This is the body of a disposable 96-well light-reading assay plate, 1,000,000 a year; it holds aqueous samples at 4–37 °C, at least 340 µl a well, and blocks light between wells. From the base's centre, the footprint is 127.76 × 85.48 mm, the height 14.35, the flange 2.41 high, the body above it 122.5–124.5 × 80.5–82.3 for lids, and the wells 12 × 8 at 9 mm pitch. A taped-on floor film, 109.2 × 73.2 mm and 0.225 thick with its tape, has 6.8 mm tape openings at the wells, a 1.3 mm hole at the centre and 1.7 × 1.3 mm slots at x = ±45; it must stay 1 mm clear of a bench or a stacked plate, which centres itself from 1 mm aside, while grippers squeeze the long walls with 26 N at 5–10 mm up and a roller presses the top with 50 N.

Black polystyrene, injection moulded, blocks the light, shrinks little and takes adhesive. Solid plastic between the bores would cool slowly and sink, so each well is a tube with a 0.6 mm rim, joined by webs and a 0.8 mm pocket floor whose underside is the flat bond face. Bores taper from 7.0 to 6.4 mm over 10.9 mm: 385 µl, and narrower than the tape's openings.

The bond face stands 3.45 mm up, so the film clears a bench by 3.2 mm and a stacked plate by 1.7. A lip guards its edge. Three 1.2 mm pegs enter its hole and slots.

Ribs every 12 mm tie the 1 mm skirt to the inner wall; without them it would hang from the deck alone under the gripper. They end level with the stacking ledge, so a plate below slides on them, and eight nubs ramped at 23° centre it from 1.24 mm aside. Three gates enter the front wall in line with ribs, above the gripper's band.

CAD program (CadQuery, mm):

```python
"""Well frame."""

from math import cos, radians, sin, sqrt, tan
import cadquery as cq

base_l, base_w, base_r = 127.76, 85.48, 3.18
height, flange_h = 14.35, 2.41
flange_wall = 0.9
draft, fine_draft = 1, 0.5
body_l, body_w, body_r = 123.9, 81.6, 1.5
key_chamfer = 6.3  # marks A1 and H1
bead_w, bead_h, edge_r, root_r = 0.8, 0.5, 0.25, 0.2
gate_count, gate_pitch, gate_z = 3, 36, 11.9
scar_l, scar_w, scar_depth = 1.8, 1.2, 0.1
wall, inner_r = 1, 0.25  # skirt, deck and inner wall
columns, rows, pitch = 12, 8, 9
tube_d, mouth_d, web_t = 8.2, 7, 0.5
field_l, field_w, field_r = 109.8, 73.8, 0.6
floor_d, bore_depth = 6.4, 10.9  # 385 microlitres to the brim
pocket_floor = 0.8
lip_h, lip_draft = 0.9, 15  # guards the sheet's edge
rib_t, rib_pitch, side_ribs, end_ribs = 0.7, 12, 9, 5  # back the skirt against a gripper or a thumb
nub_t, nub_x, nub_y = 0.8, 45, 27  # centre the plate in a stack
nub_ramp = 23  # leads in from 1.25 aside, and clears the largest SBS top, 124.5 x 82.3
peg_count, peg_pitch, peg_d, peg_h, peg_draft = 3, 45, 1.2, 0.8, 10  # register sheet and tape to the wells
deck_z = height - bead_h
ceiling_z = deck_z - wall
bond_z = height - bore_depth
pocket_z = bond_z + pocket_floor
lip_z = bond_z - lip_h
ledge_z = flange_h - flange_wall


def lean(rise, angle=draft):
    return rise * tan(radians(angle))


def front_wall(x, z):
    """A plane on the drafted front wall, facing out."""
    return cq.Plane(
        origin=(x, -body_w / 2 + lean(z - flange_h), z),
        xDir=(1, 0, 0),
        normal=(0, -cos(radians(draft)), sin(radians(draft))),
    )


def facing_up(z):
    return cq.Workplane("XY", origin=(0, 0, z))


def facing_down(z):
    return cq.Workplane(cq.Plane(origin=(0, 0, z), xDir=(1, 0, 0), normal=(0, 0, -1)))


def level_face(body, z):
    return body.faces("|Z").sort(lambda face: abs(face.Center().z - z))[0]


def wells(z):
    return facing_up(z).rarray(pitch, pitch, columns, rows)


def rounded_rect(length, width, radius):
    return cq.Sketch().rect(length, width).vertices().fillet(radius).reset()


def skirt_outline(z, inset=0):
    """The keyed outline of the skirt at a height, or a line inside it."""
    inward = inset + lean(z - flange_h)
    return (
        cq.Sketch()
        .rect(body_l - 2 * inward, body_w - 2 * inward)
        .vertices("<X")
        .chamfer(key_chamfer - (2 - sqrt(2)) * inward)
        .reset()
        .vertices()
        .fillet(body_r - inward)
        .reset()
    )


# Flange and skirt
frame = (
    facing_up(0)
    .placeSketch(rounded_rect(base_l, base_w, base_r))
    .extrude(flange_h, taper=draft)
    .faces(">Z")
    .edges()
    .fillet(edge_r)
)
frame = frame.union(
    facing_up(flange_h).placeSketch(skirt_outline(flange_h)).extrude(height - flange_h, taper=draft)
)
skirt_root = level_face(frame, flange_h).val().innerWires()[0]
frame = frame.newObject(skirt_root.Edges()).fillet(root_r)

# Deck, sunk inside its bead
frame = frame.cut(
    facing_down(height).placeSketch(skirt_outline(height, bead_w)).extrude(bead_h, taper=draft)
)
frame = frame.faces(">Z").edges().fillet(edge_r)
frame = level_face(frame, deck_z).edges().fillet(root_r)

# Scars where the three tunnel gates break out of the front wall
frame = frame.cut(
    cq.Workplane(front_wall(0, gate_z))
    .rarray(gate_pitch, gate_pitch, gate_count, 1)
    .slot2D(scar_l, scar_w, 90)
    .extrude(-scar_depth)
)

# Stacking recess with its ramped nubs, and the hollow inside the skirt
recess = rounded_rect(base_l - 2 * flange_wall, base_w - 2 * flange_wall, base_r - flange_wall)
nubbed_recess = (
    recess.copy()
    .rarray(2 * nub_x, base_w, 2, 2)
    .rect(nub_t, base_w - body_w, mode="s")
    .reset()
    .rarray(base_l, 2 * nub_y, 2, 2)
    .rect(base_l - body_l, nub_t, mode="s")
    .reset()
)
frame = frame.cut(facing_up(0).placeSketch(nubbed_recess).extrude(ledge_z, taper=draft))
frame = frame.cut(facing_up(0).placeSketch(recess).extrude(ledge_z, taper=nub_ramp))
frame = frame.cut(
    facing_up(ledge_z)
    .placeSketch(skirt_outline(ledge_z, wall))
    .extrude(ceiling_z - ledge_z, taper=draft)
)

# Inner wall, and ribs that end level with the ledge, so that the plate below slides on them
frame = frame.union(
    facing_down(ceiling_z)
    .placeSketch(rounded_rect(field_l + 2 * wall, field_w + 2 * wall, field_r + wall))
    .extrude(ceiling_z - lip_z, taper=draft)
)
frame = level_face(frame, ceiling_z).edges().fillet(inner_r)
frame = frame.union(
    facing_down(ceiling_z)
    .rarray(rib_pitch, rib_pitch, side_ribs, 1)
    .rect(rib_t, body_w - wall)
    .extrude(ceiling_z - ledge_z, taper=fine_draft)
)
frame = frame.union(
    facing_down(ceiling_z)
    .rarray(rib_pitch, rib_pitch, 1, end_ribs)
    .rect(body_l - wall, rib_t)
    .extrude(ceiling_z - ledge_z, taper=fine_draft)
)
frame = frame.cut(
    facing_up(ledge_z)
    .placeSketch(rounded_rect(field_l + 3 * wall, field_w + 3 * wall, field_r + wall))
    .extrude(lip_z - ledge_z, taper=lip_draft)
)  # no ribs under the inner wall

# Flat bond face inside its lip, and the register pegs
flare = lean(lip_h, lip_draft)
frame = frame.cut(
    facing_up(lip_z)
    .placeSketch(rounded_rect(field_l + 2 * flare, field_w + 2 * flare, field_r + flare))
    .extrude(lip_h, taper=lip_draft)
)
frame = frame.union(
    facing_down(bond_z)
    .rarray(peg_pitch, peg_pitch, peg_count, 1)
    .circle(peg_d / 2)
    .extrude(peg_h, taper=peg_draft)
)

# Well field: one deep pocket, crossed by webs up to the deck
web_h = deck_z - pocket_z
web_root = web_t + 2 * lean(web_h, fine_draft)
frame = frame.cut(
    facing_down(deck_z)
    .placeSketch(rounded_rect(field_l, field_w, field_r))
    .extrude(web_h, taper=draft)
)
frame = level_face(frame, pocket_z).edges().fillet(inner_r)
frame = frame.union(
    facing_up(pocket_z)
    .rarray(pitch, pitch, columns, 1)
    .rect(web_root, field_w + wall)
    .extrude(web_h, taper=fine_draft)
)
frame = frame.union(
    facing_up(pocket_z)
    .rarray(pitch, pitch, 1, rows)
    .rect(field_l + wall, web_root)
    .extrude(web_h, taper=fine_draft)
)

# Tubes, level with the bead, and their bores
tube_h = height - pocket_z
tube = cq.Solid.makeCone(tube_d / 2 + lean(tube_h, fine_draft), tube_d / 2, tube_h)
bore = cq.Solid.makeCone(floor_d / 2, mouth_d / 2, bore_depth)
frame = frame.union(wells(pocket_z).eachpoint(lambda loc: tube.moved(loc), True))
frame = frame.cut(wells(bond_z).eachpoint(lambda loc: bore.moved(loc), True))

result = frame
```
